A spraying drone's satellite receiver contains a compass, which must stand well away from the battery currents. This support holds it level, its underside 582 mm above the ground and 150 mm behind the aircraft's centre, about 50 mm above the tops of the packs. Below is the canopy's roof, an ASA skin curved to a radius of 226.5 about a crosswise axis that lies 336.5 above the ground at the centre, with a 12 mm hole for the lead. The receiver is 50 mm across, weighs 32 g and sticks on by its own adhesive; its lead ends in an 8 × 4 mm plug. Sun, rain and crop chemicals reach the support, and 200 are needed a year.

At 200 a year, and with almost no load, this doesn't earn a mould. I print it in ASA, which stands sunlight and can be cemented to an ASA skin.

The stalk is a tube of 18 mm with a 12 mm bore. The plug measures 9 mm across its corners, so it passes, and the lead stays out of the weather. Both ends widen to 30 mm: the head gives the receiver's adhesive about 590 mm² of ring, and the foot gives the cement a broad seat.

Where the mast stands, the roof slopes by about 41°, so the foot is cut to the roof's own 226.5 radius and the head comes out level without packing.

It prints standing on its head. Each flare grows 6 mm in radius over 8 mm of height, 37° from upright, so neither needs support.

The model, in build123d:

```python
"""Receiver mast. Origin under the satellite receiver; the foot is cemented on the spine, and the lead runs inside."""

import math
from build123d import *

GNSS_Y = 150
GNSS_Z = 582
MAST_D, MAST_BORE, MAST_END, MAST_FLARE = 18, 12, 30, 8
SPINE_Z = 336.5
SPINE_R = 226.5
FRAME_T = 3
PANEL_R = SPINE_R + FRAME_T


def turned(*outline):
    """A lathe profile of (radius, height) corners, for revolve about z."""
    with BuildSketch(Plane.XZ) as profile:
        Polygon(*outline, align=None)
    return profile.sketch


def on_spine(angle, along=0, x=0, r=PANEL_R):
    """On the spine, the roof's arc, `angle` from the crown toward the nose and `along` mm back toward the tail: z points outward, x along the arc toward the tail."""
    return Pos(x, 0, SPINE_Z) * Rot(angle - math.degrees(along / PANEL_R), 0, 0) * Pos(0, 0, r) * Rot(0, 0, 90)


MAST_AT = on_spine(-math.degrees(math.asin(GNSS_Y / SPINE_R)), r=SPINE_R)

bore, stalk, end, seat = MAST_BORE / 2, MAST_D / 2, MAST_END / 2, MAST_AT.position.Z - GNSS_Z
with BuildPart() as mast:
    revolve(turned((bore, 0), (end, 0), (end, -2), (stalk, -2 - MAST_FLARE), (stalk, seat + end + MAST_FLARE), (end, seat + end), (end, seat - MAST_END), (bore, seat - MAST_END)), Axis.Z)
    with Locations(Location((0, -GNSS_Y, SPINE_Z - GNSS_Z), (0, 90, 0))):
        Cylinder(SPINE_R, 2 * MAST_END, mode=Mode.SUBTRACT)

result = mast.part
```
